The visible shell of a motorised phone holder's base carries the turning head and everything inside. Measure from the table (z = 0) and the pan axis. The battery chassis hangs at z = 20.1 mm from three points at radius 35.2, at 30, 150 and 270°. The gear drive hangs at z = 46.2 from (-1.5, -24), (-1, 15.2) and (-18.3, 8.2); its last 2 mm gear pin ends at (10.1, -11.6, 58) and needs support there. The cover's lip, 88.3 mm across, enters the foot at z = 4. On top go a thrust ring, 43 x 37 x 1.5, with its underside at z = 65.3, a 46 mm turntable, and a pan bush 14.6 mm across that reaches down to z = 54.55. The output gear's top, at z = 54, must stop the head lifting. A 10 x 8 button at z = 40.5 and two 2 mm lights at z = 49.5, x = ±3.5, face +y; the lights are the tips of one clear guide, pressed in from inside. The head brings 3.3 N and 0.18 N m. Stay within 105 mm across and below z = 72.6. Yearly need: 100,000.

One ABS moulding can hold the bush, ring, drive and chassis in register, and a polished cavity gives the visible gloss. The shell is 93 mm across at the foot and only narrows upward, so the core draws straight down. Its wall is 2.1 mm, measured radially.

The turntable sinks into a recess with a 2 mm floor. A groove behind the recess cores the rim and leaves about 1.9 mm between the two, so that the rim sinks less. The hub under the floor has a tapered seat for the bush, and ends at z = 54.15, 0.15 mm above the output gear, which keeps the head from lifting out.

Posts 5.2 mm across reach down to the drive and the chassis, with pilot holes for 2.6 mm thread-forming screws. A further post takes the top of the long gear pin, so that the last pinion is held at both ends. The button and light openings all run along +y, so one slide forms them.

CAD program (CadQuery, mm):

```python
"""Bell."""

import math

import cadquery as cq

DRAFT = 0.7
PRESS = 0.08
SCREW_PILOT = 2.1
BOSS_D = 5.2
BELL_SIDE = [(46.5, 4), (45.9, 10), (44.7, 16), (41.2, 24), (37.2, 32), (33.9, 40), (31.8, 48), (30.3, 56), (28.7, 70)]
BELL_FOOT, BELL_TOP = BELL_SIDE[0][1], BELL_SIDE[-1][1]
BELL_WALL = 2.1
RIM_R, RIM_OUT_R, RIM_OUT_Z, RIM_SLOPE = 23.5, 30, 67.4, 3.3  # the bevel deepens toward the button
RECESS_Z, CEILING_Z = 65.3, 63.3  # floor under the turntable
RIM_CORE_R, RIM_CORE_Z = 25.2, 66  # groove that cores the rim
JOURNAL_Z = 54
END_PLAY = 0.15
HUB_END = JOURNAL_Z + END_PLAY
BUSH_D = 14.6
RING_ID = 37
BUTTON_Z = 40.5
BUTTON_W = 8
BUTTON_H = 10
LIGHT_Z, LIGHT_X, LIGHT_D = 49.5, 3.5, 2  # work light and Bluetooth light
LIGHT_SLOT = 0.6  # one light's window is so much longer than it is high: the round one locates the guide, and this keeps it from turning
DECK_Z = 17.9
DECK_T = 2.2
DECK_TOP = DECK_Z + DECK_T
BAYS = (30, 150, 270)
CHASSIS_SCREW_R = 35.2
MODULE = 0.5
PINION_TEETH = 15
WHEEL_TEETH = 45
LAST_MODULE = 0.7
LAST_TEETH = 11
OUTPUT_TEETH = 33
CENTRES, LAST_CENTRES = MODULE * (PINION_TEETH + WHEEL_TEETH) / 2, LAST_MODULE * (LAST_TEETH + OUTPUT_TEETH) / 2
GEAR_ANGLE = 10  # the first gear lies under the spindle, the other two make a triangle with it
GEAR_SPREAD = math.degrees(math.acos(LAST_CENTRES / CENTRES / 2))
GEAR_AT = [(0, 0), *[(r * math.cos(math.radians(a)), r * math.sin(math.radians(a))) for r, a in ((CENTRES, GEAR_ANGLE), (LAST_CENTRES, GEAR_ANGLE - GEAR_SPREAD))]]
GEAR_TOP = (39.8, 44.3, 54.5)
PIN_D = 2
PIN_SEAT = 2.05
PIN_Z = (28.7, 32, 36)
PIN_LONG = 22
PIN_ROOM = 0.7  # over a pin, which the standard lets be 0.5 too long
LID_TOP = 46.2
DRIVE_SCREWS = [(-1.5, -24), (-1, 15.2), (-18.3, 8.2)]
BOARD_Y = 20


def post(d, tip, root, draft=DRAFT):
    """A round post or cored hole, d across at height tip, that widens by its draft toward height root."""
    length = abs(root - tip)
    wide = d / 2 + length * math.tan(math.radians(draft))
    return cq.Workplane(obj=cq.Solid.makeCone(d / 2, wide, length, cq.Vector(0, 0, tip), cq.Vector(0, 0, root - tip)))


def pin(d, start, end):
    """A plain cylinder between two heights."""
    return cq.Workplane("XY", origin=(0, 0, start)).circle(d / 2).extrude(end - start)


def lead_in(d, mouth, way, size=0.3):
    """The chamfer at the mouth of a hole of diameter d; way says where the hole goes."""
    return post(d - 0.2, mouth + way * (size + 0.1), mouth, 45)


def bell_body(inset):
    """The bell's solid shape, drawn in by inset."""
    side = [(r - inset, z) for r, z in BELL_SIDE]
    return (
        cq.Workplane("XZ")
        .moveTo(*side[0])
        .spline(side[1:], includeCurrent=True)
        .lineTo(0, BELL_TOP)
        .lineTo(0, BELL_FOOT)
        .close()
        .revolve(360, (0, 0, 0), (0, 1, 0))
    )


def bell_windows(start):
    """The openings for the button and the two lights."""
    return (
        cq.Workplane(cq.Plane((0, start, BUTTON_Z), (-1, 0, 0), (0, 1, 0)))
        .slot2D(BUTTON_H + 0.5, BUTTON_W + 0.5, 90)
        .moveTo(-LIGHT_X, LIGHT_Z - BUTTON_Z)
        .circle(LIGHT_D / 2)
        .moveTo(LIGHT_X, LIGHT_Z - BUTTON_Z)
        .slot2D(LIGHT_SLOT + LIGHT_D, LIGHT_D)
        .extrude(60)
    )


rim_sections = [
    cq.Workplane("XY", origin=(0, 0, BELL_TOP)).circle(RIM_R + 0.6).val(),
    cq.Workplane("XY", origin=(0, 0, RIM_OUT_Z)).transformed(rotate=(-RIM_SLOPE, 0, 0)).circle(RIM_OUT_R).val(),
    cq.Workplane("XY", origin=(0, 0, RIM_OUT_Z - 4)).circle(RIM_OUT_R + 2).val(),
]
bevel = pin(2 * RIM_OUT_R - 0.2, RIM_OUT_Z - 3, BELL_TOP + 1).cut(
    cq.Workplane(obj=cq.Solid.makeLoft(rim_sections, True))
)

room = (
    bell_body(BELL_WALL)
    .cut(pin(2 * RIM_OUT_R, RIM_CORE_Z, BELL_TOP + 1))
    .cut(post(2 * RIM_CORE_R, CEILING_Z, BELL_TOP, draft=2))
)

bell = (
    bell_body(0)
    .cut(bevel)
    .edges()
    .filter(lambda e: e.BoundingBox().xlen > 2 * RIM_R + 6 and e.Center().z > CEILING_Z)
    .fillet(0.8)
    .cut(room)
)

# for the chassis
pillar = (
    post(BOSS_D, DECK_TOP, BUTTON_Z)
    .cut(post(SCREW_PILOT - 0.2, DECK_TOP + 12, DECK_TOP, draft=0.5))
    .cut(lead_in(SCREW_PILOT + 0.1, DECK_TOP, 1))
)
pillar_limit = bell_body(BELL_WALL / 2)
for bay in BAYS:
    x = CHASSIS_SCREW_R * math.cos(math.radians(bay))
    y = CHASSIS_SCREW_R * math.sin(math.radians(bay))
    bell = bell.union(pillar.translate((x, y, 0)).intersect(pillar_limit))

bell = bell.union(post(BUSH_D + 3.6, HUB_END, CEILING_Z))  # takes the pan bush; its end keeps the output gear down

for x, y in DRIVE_SCREWS:  # for the gear case
    bell = (
        bell.union(post(BOSS_D, LID_TOP, RIM_CORE_Z + 0.5).translate((x, y, 0)))
        .cut(post(SCREW_PILOT - 0.2, CEILING_Z - 0.5, LID_TOP, draft=0.5).translate((x, y, 0)))
        .cut(lead_in(SCREW_PILOT + 0.1, LID_TOP, 1).translate((x, y, 0)))
    )

# holds the top of the last gear's pin
gear_pin = (*GEAR_AT[2], 0)
bell = (
    bell.union(post(4.4, GEAR_TOP[2] + 0.3, CEILING_Z).translate(gear_pin))
    .cut(pin(PIN_SEAT, GEAR_TOP[2], PIN_Z[2] + PIN_LONG + PIN_ROOM).translate(gear_pin))
    .cut(post(PIN_D - 0.6, CEILING_Z - 0.5, GEAR_TOP[2]).translate(gear_pin))
    .cut(lead_in(PIN_D, GEAR_TOP[2] + 0.3, 1, 0.5).translate(gear_pin))
)

# centres the thrust ring
ring = (
    cq.Workplane("XY", origin=(0, 0, RECESS_Z))
    .circle((RING_ID - 0.3) / 2)
    .circle((RING_ID - 3) / 2)
    .extrude(0.8)
)
bell = (
    bell.cut(post(2 * RIM_R - 0.2, RECESS_Z, BELL_TOP + 1, draft=1.2))
    .union(ring)
    .cut(post(BUSH_D - PRESS, HUB_END, RECESS_Z, draft=0.55))
    .cut(lead_in(BUSH_D + 0.1, RECESS_Z, -1, 0.5))
    .cut(bell_windows(BOARD_Y + 7))
)

result = bell
```
